This body bends in a robot forearm's fork and holds the drive of the turning tool flange. Positions are from the point where the bend and tool axes cross.

- Fork: 77 mm bosses, their faces 25.5 mm to each side; round them the cheeks stand 41.5 mm to each side; root 64 mm behind.
- Near side: reducer output with a 50 mm pilot, end face at 22.5 mm, eight M3 threads on 44 mm.
- Far side: bearing carrier with a 51 mm spigot, flange at 25 mm, six M3 screws on 57 mm.
- Front: gear bearings, 32 mm outside, from 27.1 to 41.1 mm; a 46.6 mm keeper up to 43 mm; then a 60 mm reducer ring, M3 screws on 54 mm. A bearing spacer, 60 mm inside and 65 mm outside, sits on the front face at 45 mm. The retainer round it, eight M3 on 71 mm, starts at 45.4 mm.
- Back: bearing, 21 mm outside, 29 to 33 mm behind; a seal, also 21 mm outside, 33.5 to 36.5 mm behind.
- A fixed dog, 5 x 10 mm at 30 mm radius and 22.5° above straight back, reaches in to 20.1 mm on the near side; swing 120° each way.
- With the wrist straight, a 4 mm zeroing pin comes through the near cheek, 32.5 mm ahead and 32.5 mm below.
- Moment 8.86 N m; grease inside.
- 1,200 a year.

Nearly every surface is a seat, so a casting would save little cutting. I turn the body from 6061-T6 bar about the tool axis, which keeps the gear, reducer and tail bearing seats in line, then mill the bend-axis seats from both sides.

The back is a ball of 42 mm radius about the crossing point, so it stays 22 mm clear of the fork's root at every angle. The front runs out to a 78 mm ring for the retainer's screws; at full bend its rim comes within 8 mm of the root. The sides are flat at 25 mm, 0.5 mm from each boss.

On the near side a 2.5 mm deep pilot seats the reducer against a 4 mm wall. The 51 mm far bore runs right through to that wall, so the eight screws go in from inside before the carrier closes it. An arc groove, 5.4 mm wide and deep, lets the dog pass and has room for a buffer at each end. Two M5 holes on top fill and vent the gear case. A reamed hole in a 12 mm spot face takes the zeroing pin.

The model, in build123d:

```python
"""Wrist housing. The origin is where the two axes cross; z points to the front along the tool axis, x up, and y to the far side along the bend axis."""

import math
from collections import namedtuple
from build123d import *

FOREARM_LENGTH = 280
TRAVEL = {"J1": (-170, 170), "J2": (-145, 90), "J3": (-65, 190), "J4": (-190, 190), "J5": (-120, 120), "J6": (-360, 360)}
OVERRUN = 0.5      # a stop meets its buffer so many degrees beyond the travel
ZERO_PIN = {"J1": 4, "J2": 6, "J3": 6, "J4": 3, "J5": 4, "J6": 3}
AXIS = (0, 0)
J5_AT = (-FOREARM_LENGTH, 0)
SIDES = {"-Y": Plane.XZ, "+Y": Plane((0, 0, 0), (-1, 0, 0), (0, 1, 0)), "+Z": Plane.XY, "-Z": Plane((0, 0, 0), (-1, 0, 0), (0, 0, -1)),
         "+X": Plane.YZ, "-X": Plane((0, 0, 0), (0, -1, 0), (-1, 0, 0))}


def seen(side, spot):
    return (-spot[0] if side in ("+Y", "-Z", "-X") else spot[0], spot[1])


def seat(side, spot, level):
    """A place on a side, its z pointing outward."""
    return SIDES[side].location * Pos(*seen(side, spot), level)


def polar(at, radius, angle):
    return (at[0] + radius * math.cos(math.radians(angle)), at[1] + radius * math.sin(math.radians(angle)))


def circle_of(at, pcd, count, first=0.5):
    """A bolt circle; its first hole lies so many pitches from the first axis."""
    return [polar(at, pcd / 2, 360 * (k + first) / count) for k in range(count)]


def box(x0, x1, z0, z1):
    return [(x0, z0), (x1, z0), (x1, z1), (x0, z1)]


LEAD_IN = 0.5
EDGE_BREAK = 0.3      # on the cut edges that a hand meets; it is drawn only at the front ring
NIP = 0.1
FLOAT = 0.2
PITCH = {3: 0.5, 4: 0.7, 5: 0.8, 6: 1, 8: 1.25, 16: 1.5}
CLEAR = {3: 3.4, 4: 4.5, 5: 5.5, 6: 6.6, 8: 9}
J5_ZERO = polar(J5_AT, 46, 225)
WRIST_R, WRIST_HALF, WRIST_FACE, WRIST_RELIEF, WRIST_FLAT = 42, 25, 45, 41.5, 39      # the relief passes the fork's cast bosses at 3
RING_D = 78
HAT_HUB = 50
HAT_REACH = 8
HAT_OUTPUT = (44, 8, 3)
HAT_TURN = 22.5
FLAT_RING = 60
FLAT_FIXED = (54, 8, 3)
MITRE_R = 14.9
BEARINGS = {"688": (8, 16, 5), "6901": (12, 24, 6), "6702": (15, 21, 4), "6804": (20, 32, 7), "6810": (50, 65, 7), "RAU5005": (50, 61, 5)}
J5_SEAT = 30.5
J5_WALL = 4
J6_SEAT, RETAINER_SCREWS, CARRIER_SCREWS = 43, (71, 8, 3), circle_of(AXIS, 57, 6, 0)
Stop = namedtuple("Stop", "r angle dog width depth arc thick")      # radius; the dog's angle and its length along the groove; groove; buffer
J2_STOP, J5_STOP = Stop(40, -60, 18, 9, 12, 12, 12), Stop(30, HAT_TURN, 10, 5.4, 5.4, 28, 5)
J3_STOP = J2_STOP._replace(angle=120)
STOPS = {"J2": J2_STOP, "J3": J3_STOP, "J5": J5_STOP}
SLEEVE_D = 15


def turned(section):
    """A half section of (radius, z), revolved."""
    with BuildPart() as piece:
        with BuildSketch(Plane.XZ):
            Polygon(*section, align=None)
        revolve(axis=Axis.Z)
    return piece.part


def steps(rows, bore=False):
    """One side of a half section, z rising, from rows of (diameter, from, to, chamfer at from, chamfer at to)."""
    points, out = [], 1 if bore else -1
    for d, z0, z1, *edges in rows:
        a, b = edges or (0, 0)
        points += [(d / 2 + out * a, z0)] * (a > 0) + [(d / 2, z0 + a), (d / 2, z1 - b)] + [(d / 2 + out * b, z1)] * (b > 0)
    return points


def prism(side, corners, low, high, radius=0):
    with BuildPart() as block:
        with BuildSketch(SIDES[side].offset(low)) as view:
            Polygon(*[seen(side, c) for c in corners], align=None)
            if radius:
                fillet(view.vertices(), radius)
        extrude(amount=high - low, dir=SIDES[side].z_dir)
    return block.part


class Level(namedtuple("Level", "outline level top radius keep covered", defaults=(0, (), False))):
    """A face or pocket: all that stands over the level inside the outline, but for the islands to keep. covered: no hand meets its edges."""

    def shapes(self, side):
        room = prism(side, self.outline, self.level, self.top + 1, self.radius)
        return [room.cut(*[prism(side, k, self.level - 1, self.top + 2) for k in self.keep]) if self.keep else room]


class Bore(namedtuple("Bore", "at d top floor cored fit", defaults=(0, False))):
    """A round seat, here cut from solid. A fit is H7 and has a lead-in."""

    def shapes(self, side):
        r, lead = self.d / 2, LEAD_IN * self.fit
        mouth = [(r, self.top - lead), (r + lead + 0.1, self.top + 0.1)] if lead else [(r, self.top + 0.1)]
        return [turned([(0, self.floor), (r, self.floor), *mouth, (0, self.top + 0.1)]).moved(seat(side, self.at, 0))]


class Groove(namedtuple("Groove", "at r width start arc top depth")):
    def shapes(self, side):
        with BuildPart() as groove:
            with BuildSketch(SIDES[side].offset(self.top - self.depth)):
                if self.arc < 360:
                    SlotArc(Edge.make_three_point_arc(*[seen(side, polar(self.at, self.r, self.start + self.arc * k / 2)) for k in range(3)]), self.width)
                else:
                    with Locations(seen(side, self.at)):
                        Circle(self.r + self.width / 2)
                        Circle(self.r - self.width / 2, mode=Mode.SUBTRACT)
            extrude(amount=self.depth + 0.1, dir=SIDES[side].z_dir)
        return [groove.part]


class Holes(namedtuple("Holes", "spots d top depth kind covered", defaults=("drill", True))):
    """Holes of one size: drill, flat (a counterbore or spot face), ream, pin (reamed to its floor) or tap. The depth is that of the full size. covered: no hand meets their mouths."""

    def pilot(self):
        """Diameter and full depth of the drill."""
        if self.kind == "tap":
            return round(self.d - PITCH[self.d], 1), self.depth + 2 * PITCH[self.d]
        return (round(self.d - 0.2, 1), self.depth + 1) if self.kind == "ream" else (self.d, self.depth)

    def shape(self):
        (d, deep), r = self.pilot(), self.d / 2
        point = 0 if self.kind in ("flat", "pin") else d / 2 * math.tan(math.radians(20))
        return turned([(0, -deep - point), *[(d / 2, -deep), (d / 2, -self.depth)] * (d < self.d), (r, -self.depth), (r, 0.5), (0, 0.5)])

    def shapes(self, side):
        hole = self.shape()
        return [hole.moved(seat(side, spot, self.top)) for spot in self.spots]


def tapped(at, ring, top, depth):
    return Holes(circle_of(at, *ring[:2]), ring[2], top, depth, "tap")


def cleared(at, ring, top, depth):
    return Holes(circle_of(at, *ring[:2]), CLEAR[ring[2]], top, depth + 0.5)


def machine(cuts, jig=()):
    """Takes the features of each side, and the holes that are drilled in a jig, from the part being built."""
    tools = [shape for side, features in cuts.items() for feature in features for shape in feature.shapes(side)]
    if tools or jig:
        add(tools + [holes.shape().moved(place) for place, holes in jig], mode=Mode.SUBTRACT)


def in_jig(side, holes):
    return [(seat(side, spot, holes.top), holes) for spot in holes.spots]


BULGE = 0.8      # a buffer is so much narrower than its groove


def buffer_starts(joint):
    """The angles in the moving link at which the two buffers' arcs begin."""
    stop, (low, high) = STOPS[joint], TRAVEL[joint]
    apart = OVERRUN + math.degrees((stop.dog + stop.width - BULGE) / 2 / stop.r)
    return stop.angle + low - apart - stop.arc, stop.angle + high + apart


def stop_groove(joint, top, turn=0):
    stop, (first, last) = STOPS[joint], buffer_starts(joint)
    short = math.degrees(BULGE / 2 / stop.r)
    return Groove(AXIS, stop.r, stop.width, first + short + turn, last + stop.arc - first - 2 * short, top, stop.depth)


J5_OUTPUT = J5_SEAT - HAT_REACH
WRIST_BACK, WRIST_ROOM, GREASE_PLUGS = -38, 51, [(6, 4), (-12, -3.5)]      # one fills the gear case, the other vents it
WRIST_ZERO, WRIST_ZERO_FACE = (J5_ZERO[1], -FOREARM_LENGTH - J5_ZERO[0]), 16
WRIST_EDGE = [(RING_D / 2, WRIST_FACE - EDGE_BREAK), (RING_D / 2 - EDGE_BREAK, WRIST_FACE)]      # broken at the retainer's seam
WRIST_CUTS = {
    "+Y": [Level(box(-70, 70, -70, 0), WRIST_HALF, WRIST_R), Bore(AXIS, 2 * WRIST_RELIEF, WRIST_R, WRIST_HALF), Bore(AXIS, WRIST_ROOM, WRIST_HALF, J5_WALL - J5_OUTPUT, 0, True),
           Holes(CARRIER_SCREWS, 3, WRIST_HALF, 7.5, "tap")],
    "-Y": [Level(box(-70, 70, -70, 0), WRIST_HALF, WRIST_R), Bore(AXIS, 2 * WRIST_RELIEF, WRIST_R, WRIST_HALF), Bore(AXIS, HAT_HUB, WRIST_HALF, J5_OUTPUT, 0, True),
           cleared(AXIS, HAT_OUTPUT, J5_OUTPUT, J5_WALL), stop_groove("J5", WRIST_HALF, -90),
           Bore(WRIST_ZERO, 12, 31, WRIST_ZERO_FACE), Holes([WRIST_ZERO], ZERO_PIN["J5"], WRIST_ZERO_FACE, 8, "ream")],
    "+X": [Level(box(-45, 45, -45, 16), WRIST_FLAT, WRIST_R), Holes(GREASE_PLUGS, 5, WRIST_FLAT, 14, "tap")]}
TAIL_BEARING = WRIST_BACK + 5
KEEPER_D = 47
KEEPER_THICK = 1.9
KEEPER_SEAT, TAIL_SEAT = J6_SEAT - KEEPER_THICK, TAIL_BEARING + BEARINGS["6702"][2]
GEAR_SEAT = KEEPER_SEAT - 2 * BEARINGS["6804"][2]
WRIST_BORE = [(BEARINGS["6702"][1], WRIST_BACK, TAIL_SEAT + FLOAT, LEAD_IN, 0), (SLEEVE_D + 4, TAIL_SEAT + FLOAT, 12), (2 * MITRE_R + 0.6, 12, GEAR_SEAT),
              (BEARINGS["6804"][1], GEAR_SEAT, KEEPER_SEAT - NIP, 0, 0.3), (KEEPER_D, KEEPER_SEAT - NIP, J6_SEAT), (FLAT_RING, J6_SEAT, WRIST_FACE, 0, 0.3)]
SPLINE_SCREWS = [at for at in circle_of(AXIS, *FLAT_FIXED[:2], 0) if abs(at[1]) < WRIST_HALF]      # six of its eight holes lie over metal
WRIST_JIG = [*in_jig("+Z", tapped(AXIS, RETAINER_SCREWS, WRIST_FACE, 7)), *in_jig("+Z", Holes(SPLINE_SCREWS, 3, J6_SEAT, 8, "tap"))]


def wrist_blank():
    """A ball about the wrist centre that runs out into the ring's seat."""
    with BuildPart() as blank:
        with BuildSketch(Plane.XZ):
            with BuildLine():
                back = (math.sqrt(WRIST_R ** 2 - WRIST_BACK ** 2), WRIST_BACK)
                RadiusArc(back, (WRIST_R, 0), -WRIST_R)
                Polyline((WRIST_R, 0), *WRIST_EDGE, *steps(WRIST_BORE, True)[::-1], back)
            make_face()
        revolve(axis=Axis.Z)
    return blank.part


def point(place, *at):
    return [round(v, 4) for v in (place * Pos(*at or (0, 0, 0))).position]


with BuildPart() as wrist:
    add(wrist_blank())
    machine(WRIST_CUTS, WRIST_JIG)

result = wrist.part
```
